Where the barrel of a miniature actuator meets its gear housing, one upper corner is open and needs a closing piece. The datum is the barrel's rear face on the rod axis, with x forwards, y sideways and z up. The opening runs from x = 0 to 4, where the barrel's full wall begins. The gear housing offers a flat land at y = -4.7 from z = 2.6 to 4.3, with a tapped M1 hole at x = 2.8, z = 3.45, and its top is at z = 4.3. The barrel's cut face is at y = -4 and its top at z = 5.5. A board's edge at z = 2.5 lies level with the land and should be kept from lifting; a thin cover ends at z = 2.1. The piece may reach y = -6 and z = 6.25. It sees only handling loads, and 1,500 are used a year.

With only handling loads, fit and appearance decide. The clip is 7075 aluminium, anodised like a housing part. It is milled from both sides at the end of a bar and hangs there by a tab, because a piece 4 mm long is hard to grip any other way.

The section is an angle. The lower leg is 0.6 mm thick and lies on the land. The upper part steps in over the housing's top to y = -4.05 and fills the corner up to the barrel's top face, with a 1 mm chamfer outside. Gaps of 0.05 mm to the housing's top, the cut face and the barrel's wall let the clip seat on the land and the board's edge.

The lower edge is at z = 2.2, so it overlaps the board by 0.3 mm and stays 0.1 mm clear of the cover. One countersunk M1 screw holds it. The step over the housing's top keeps the clip from turning about that screw.

The model, in build123d:

```python
"""Corner clip."""

from build123d import *

GAP = 0.05
M1_CLEAR = 1.1
SINK_D = 1.9
BOARD_Y, BOARD_T, COVER_T = 4.1, 0.6, 0.3
LAND_Y = BOARD_Y + BOARD_T
SPIGOT_TOP = 4.3
BARREL_Y, BARREL_Z, BARREL_CHAMFER = LAND_Y + COVER_T, 5.5, 1
SIDE_SCREW_AT = 2.8
CLIP_SCREW_Z = 3.45
CLIP_L, CLIP_Y, CLIP_LOW_Z = 4, 5.3, 2.2
SMALL_R = 0.5
PY = (0, 1, 0)
CUT = Mode.SUBTRACT
UPRIGHT = (Align.CENTER, Align.CENTER, Align.MIN)


def round_bar(at, along, d, length, mode=Mode.ADD):
    with Locations(Plane(at, z_dir=along)):
        Cylinder(d / 2, length, align=UPRIGHT, mode=mode)


def bore(at, along, d, depth, lead_in=0):
    round_bar(at, along, d, depth, CUT)
    if lead_in:
        with Locations(Plane(at, z_dir=along)):
            Cone(d / 2 + lead_in, d / 2, lead_in, align=UPRIGHT, mode=CUT)


inner_y = BARREL_Y - BARREL_CHAMFER + GAP
with BuildPart() as clip:
    with BuildSketch(Plane.YZ):
        Polygon((-LAND_Y, CLIP_LOW_Z), (-LAND_Y, SPIGOT_TOP + GAP), (-inner_y, SPIGOT_TOP + GAP), (-inner_y, BARREL_Z),
                (BARREL_CHAMFER - CLIP_Y, BARREL_Z), (-CLIP_Y, BARREL_Z - BARREL_CHAMFER), (-CLIP_Y, CLIP_LOW_Z), align=None)
    extrude(amount=CLIP_L - GAP)
    fillet(clip.edges().filter_by(Axis.Y).group_by(Axis.Z)[0].sort_by(Axis.X)[-1], SMALL_R)
    bore((SIDE_SCREW_AT, -CLIP_Y, CLIP_SCREW_Z), PY, M1_CLEAR, CLIP_Y - LAND_Y, (SINK_D - M1_CLEAR) / 2)

result = clip.part
```
